At each side of a wooden rope block, the sheave pin ends in a square recess. A cover closes it: one keeps the pin from creeping out, the other keeps dirt from the far end. Both are the same part, 400 a year.

From the pin's axis, on the board's outer face:

- Recess to close: 26.6 mm square, reaching 17.4 mm at its rounded corners.
- Round seat for the cover: 51 mm diameter, 1 mm deep.
- Two 3 mm wood screws, 21 mm to either side, with 90 degree countersunk heads of 6 mm. Heads must not stand out.
- The cover may stand 1.5 mm above the board at most, since it can rub on spars.
- It holds back a 0.75 kg pin; the hoisting load doesn't push the pin endways.
- Salt spray. It is on show, on a block in the style of 1900, and comes off for service with a screwdriver.

A visible plate in salt air, in an old style, suggests brass. C260 sheet is cut to a disc, countersunk and tumbled to take off the sharp edges. At this number a press tool isn't needed.

The disc is 50 mm across, which leaves 0.5 mm all round in its seat and laps well over the recess's corners. Sheet of 2 mm stands 1 mm above the board, inside the 1.5 mm allowed. It is also thick enough for the screws: a 6 mm countersink down to a 3.4 mm hole is 1.3 mm deep, so 0.7 mm of straight hole remains under each head.

The heads come within 1 mm of the disc's edge, which is the price of keeping the screws 21 mm out, clear of the recess. Two screws are enough to hold the pin back and quick to undo.

CAD program (CadQuery, mm):

```python
"""Cover."""

import cadquery as cq

COVER_D = 50
COVER_T = 2
SCREW_HEAD = 6
SCREW_X = 21
SCREW_HOLE = 3.4

result = (
    cq.Workplane("XY")
    .circle(COVER_D / 2)
    .extrude(COVER_T)
    .faces(">Z")
    .workplane(origin=(0, 0, COVER_T))
    .pushPoints([(SCREW_X, 0), (-SCREW_X, 0)])
    .cskHole(SCREW_HOLE, SCREW_HEAD, 90)
)
```
